A toy's gear train uses this double gear in two successive stages, each reducing 4 to 1, on fixed 2 mm steel pins. Its wheel is driven by a 9-tooth pinion and its own pinion drives a 36-tooth wheel, both of module 0.5 with 25 degree flanks, at centres of 11.175 mm. Measured from the gear's lower face, the driven wheel lies at 4.0 to 5.8 mm in one stage and at 2.2 to 6.1 mm in the other. The next part on the pin begins at 6.2 mm. The faster stage turns at up to 3,100 rpm; the slower one carries 0.031 N m when a leg is forced. It runs greased in a closed case. With four in each toy, the need is 400,000 a year.

One gear for both places saves a mould, so its pinion must cover both mating wheels. A wheel 1.8 mm wide and a pinion of 4.3 mm make 6.1 mm, which leaves 0.1 mm under the next part.

The ratio gives 36 and 9 teeth. At 25 degrees an unshifted pinion is undercut below about 11 teeth. A profile shift of 0.3 module lowers that limit to 8, and the wheel is shifted back by the same amount.

The slower stage sets the strength: 0.031 N m at 2.25 mm is 14 N. On 3.9 mm of width, with a form factor of about 0.35, the tooth sees about 20 MPa. Fully rounded roots help there.

Acetal runs well on steel pins, in a 2.15 mm bore, and leaves 0.67 mm of wall under the pinion's roots. It is moulded with both rows of teeth and the bore in the same mould half, so that they share one axis.

The model, in CadQuery:

```python
"""Fast gear."""

import math
import cadquery as cq

FINE = 0.5
PINION = 9
WHEEL = 36
PRESSURE_ANGLE = 25
SHIFT = 0.3
BACKLASH = 0.14
DEDENDUM, ROOT_ROUND, PINION_TOPPED = 1.3, 0.5, 0.13  # in modules
PIN_BORE = 2.15
WHEEL_WIDTH = 1.8
PINION_WIDTH = 4.3


def tan(angle):
    return math.tan(math.radians(angle))


def polar(radius, angle, centre=(0, 0)):
    return centre[0] + radius * math.cos(math.radians(angle)), centre[1] + radius * math.sin(math.radians(angle))


def teeth(module, count, shift):
    """Involute teeth with fully rounded roots; the first points along x."""
    pitch = module * count / 2
    base, root = polar(pitch, PRESSURE_ANGLE)[0], pitch - module * (DEDENDUM - shift)
    tip, foot = pitch + module * (1 + shift - (PINION_TOPPED if shift > 0 else 0)), max(base, root + module * ROOT_ROUND)
    involute = lambda r: math.degrees(math.tan(angle := math.acos(min(base / r, 1))) - angle)
    half = lambda r: math.degrees(module * (math.pi / 2 + 2 * shift * tan(PRESSURE_ANGLE) - BACKLASH) / (2 * pitch)) + involute(pitch) - involute(r)
    flank = (foot + tip) / 2
    outline = cq.Workplane("XY").moveTo(*polar(foot, -half(foot)))
    for k in range(count):
        middle = 360 * k / count
        outline = (
            outline
            .threePointArc(polar(flank, middle - half(flank)), polar(tip, middle - half(tip)))
            .lineTo(*polar(tip, middle + half(tip)))
            .threePointArc(polar(flank, middle + half(flank)), polar(foot, middle + half(foot)))
            .threePointArc(polar(root, middle + 180 / count), polar(foot, middle + 360 / count - half(foot)))
        )
    return outline.close()


wheel_width = WHEEL_WIDTH
module = FINE
pinion_width = PINION_WIDTH

result = (
    teeth(FINE, WHEEL, -SHIFT).extrude(wheel_width)
    .union(teeth(module, PINION, SHIFT).extrude(wheel_width + pinion_width))
    .faces("<Z").workplane()
    .hole(PIN_BORE)
)
```
